This is the block that slides along the bridge of an icing machine and carries the whole head. Datum: the lead screw's axis, which runs left to right.

Two 16 mm rods lie 31 mm above and below it. Each runs with 0.1 mm of play in two pressed bronze bushes, knurled so that they don't creep loose, 18 mm outside, with a flange 21 × 1 mm. The screw's nut enters from the left: barrel 14 mm, flange 28 × 16 × 4 mm, two 2.9 mm screws 21 mm apart with heads 2.4 mm high.

Shelves bolt on at 104 mm above and 44 mm below, each by four M4 screws at ±10 mm across and ±12 mm in depth. The head's slide passes 18 mm in front.

The uprights are 322 mm apart. Travel is 233 mm, from stops 2 mm off the left one to a collar 11 mm off the right one. A switch and a cable clip go on the rear face; the switch's two 2.2 mm screws are 9.5 mm apart, 17 mm up and 26.8 mm left of centre, and the clip's one 2.9 mm screw is 91 mm up and 28 mm right of centre.

The head weighs 22 N, 88 mm in front; the drive gives 155 N. Make 50 a year.

The travel fixes the width: 322 − 2 − 11 − 233 = 76 mm. The shelves fix the height at 148 mm. A depth of 34 mm leaves 1 mm to the passing slide and 8 mm of wall in front of and behind each bush.

I mill it from solid HDPE, which is light, wipes clean and takes pressed bushes. Both rod bores go right through at one diameter, 17.97 mm, and are reamed from one end, so the two bushes on each rod line up. The mouths are recessed 1.2 mm, which sinks the bush flanges 0.2 mm; the block's own faces then meet the stops.

The nut sits in a pocket 7 mm deep. Flange and screw heads take 6.4 mm, so they too stay inside the left face at the end of travel.

The shelf screws go into M4 threads 10 mm deep in the plastic. Switch and clip use small blind pilots, which need no inserts.

HDPE moves with warmth: over 62 mm and 10 K it grows about 0.1 mm, which the bushes' running play has to absorb.

The model, in build123d:

```python
"""Carriage back.

x = 0 is the middle of the block's width, y points to the rear and z up; the lead screw's axis lies at y = 115, z = 281.
"""

from build123d import *

LEAD_IN = 0.5
PILOT = {2.2: 1.7, 2.9: 2.2, 3: 2.1, 4: 2.8, 4.2: 3.0, 4.8: 3.5}
PITCH = {3: 0.5, 4: 0.7, 5: 0.8, 6: 1.0}
NUT_D = 14
NUT_FLANGE_L = 28
NUT_FLANGE_W = 16
NUT_HOLES = 21
COLLAR_L = 9
HOUSING_LIP = 2
PRESS = 0.03
BUSH_WALL = 1
BUSH_FLANGE = 2.5
BUSH_LIP = 1
SWITCH_HOLES = 9.5
SWITCH_PILOT = 7.5
CROWN_STOPPED = 13.2
CUP_LIP = 2
SPAN = 322
Y_AXIS_Y, Y_AXIS_Z, Y_ROD_D, Y_ROD_GAP = 115, 281, 16, 62
Y_ROD_Z = (Y_AXIS_Z - Y_ROD_GAP / 2, Y_AXIS_Z + Y_ROD_GAP / 2)
HEAD_X, HEAD_W = -62, 76
Y_RANGE = (CUP_LIP - (SPAN - HEAD_W) / 2 - HEAD_X, (SPAN - HEAD_W) / 2 - HOUSING_LIP - COLLAR_L - HEAD_X)  # from the left stops to the collar
BACK_T = 34
BACK_Z = (237, 385)
BACK_Y = (Y_AXIS_Y - BACK_T / 2, Y_AXIS_Y + BACK_T / 2)
LEDGE_SCREWS = [(i * 10, Y_AXIS_Y + j * 12) for i in (-1, 1) for j in (-1, 1)]
Y_NUT_POCKET = 7
Y_SWITCH_Z = 298
Y_SWITCH_X = CROWN_STOPPED - SPAN / 2 - HEAD_X - Y_RANGE[0]
Z_ROD_D = 10
Y_BUSH_SEAT, Z_BUSH_SEAT = (d + 2 * BUSH_WALL - PRESS for d in (Y_ROD_D, Z_ROD_D))
BUSH_SUNK = BUSH_LIP + 0.2
SADDLE_SCREW = 10
CARRIAGE_SADDLE = (18, 372)
HIGH = (Align.CENTER, Align.CENTER, Align.MAX)
UP = (0, 0, 1)
DOWN = (0, 0, -1)
LEFT = (-1, 0, 0)
RIGHT = (1, 0, 0)
REAR = (0, 1, 0)


def at(point, way=UP, x=None):
    """A place whose z axis points that way."""
    return Plane(point, x_dir=x or (REAR if way[0] else RIGHT), z_dir=way).location


def brick(x, y, z, mode=Mode.ADD):
    """A box between two values on each axis."""
    with Locations((sum(x) / 2, sum(y) / 2, sum(z) / 2)):
        Box(abs(x[1] - x[0]), abs(y[1] - y[0]), abs(z[1] - z[0]), mode=mode)


def both(size):
    return (-size / 2, size / 2)


def holes(points, way, d, depth):
    """Holes that start at these points, in a face that looks that way."""
    with Locations(*(at(p, way) for p in points)):
        Cylinder(d / 2, depth, align=HIGH, mode=Mode.SUBTRACT)


def drilled(points, way, d, depth):
    """Blind holes that end in a twist drill's point."""
    holes(points, way, d, depth)
    with Locations(*(at(p, way) * Pos(0, 0, -depth) for p in points)):
        Cone(0, d / 2, 0.3 * d, align=HIGH, mode=Mode.SUBTRACT)


def mouths(points, way, d, rim=LEAD_IN):
    """A 90 degree countersink round holes of diameter d."""
    with Locations(*(at(p, way) for p in points)):
        Cone(d / 2, d / 2 + rim, rim, align=HIGH, mode=Mode.SUBTRACT)


def bush_seats(points, way, rod_d, seat):
    """The mouths of a bore, with a recess for the bush's flange."""
    holes(points, way, rod_d + 2 * BUSH_FLANGE + 0.4, BUSH_SUNK)
    mouths([Vector(p) - Vector(way) * BUSH_SUNK for p in points], way, seat)


def tapped(points, way, size, depth):
    """Blind threads, with the core hole three pitches deeper."""
    holes(points, way, size, depth)
    drilled(points, way, size - PITCH[size], depth + 3 * PITCH[size])


left = -HEAD_W / 2
with BuildPart() as back:
    brick(both(HEAD_W), BACK_Y, BACK_Z)
    holes([(left, Y_AXIS_Y, z) for z in Y_ROD_Z], LEFT, Y_BUSH_SEAT, HEAD_W)
    for x, way in zip(both(HEAD_W), (LEFT, RIGHT)):
        bush_seats([(x, Y_AXIS_Y, z) for z in Y_ROD_Z], way, Y_ROD_D, Y_BUSH_SEAT)
    holes([(left, Y_AXIS_Y, Y_AXIS_Z)], LEFT, NUT_D, HEAD_W)
    with BuildSketch(Plane.YZ.offset(left)):
        with Locations((Y_AXIS_Y, Y_AXIS_Z)):
            SlotOverall(NUT_FLANGE_L + 1, NUT_FLANGE_W + 1, rotation=90)
    extrude(amount=Y_NUT_POCKET, mode=Mode.SUBTRACT)
    drilled([(left + Y_NUT_POCKET, Y_AXIS_Y, Y_AXIS_Z + z) for z in both(NUT_HOLES)], LEFT, PILOT[2.9], 13)
    for z, way in zip(BACK_Z, (DOWN, UP)):
        tapped([(x, y, z) for x, y in LEDGE_SCREWS], way, 4, 10)
    holes([(Y_SWITCH_X, BACK_Y[1], Y_SWITCH_Z + z) for z in both(SWITCH_HOLES)], REAR, PILOT[2.2], SWITCH_PILOT)
    holes([(CARRIAGE_SADDLE[0] + SADDLE_SCREW, BACK_Y[1], CARRIAGE_SADDLE[1])], REAR, PILOT[2.9], 12)

result = back.part
```
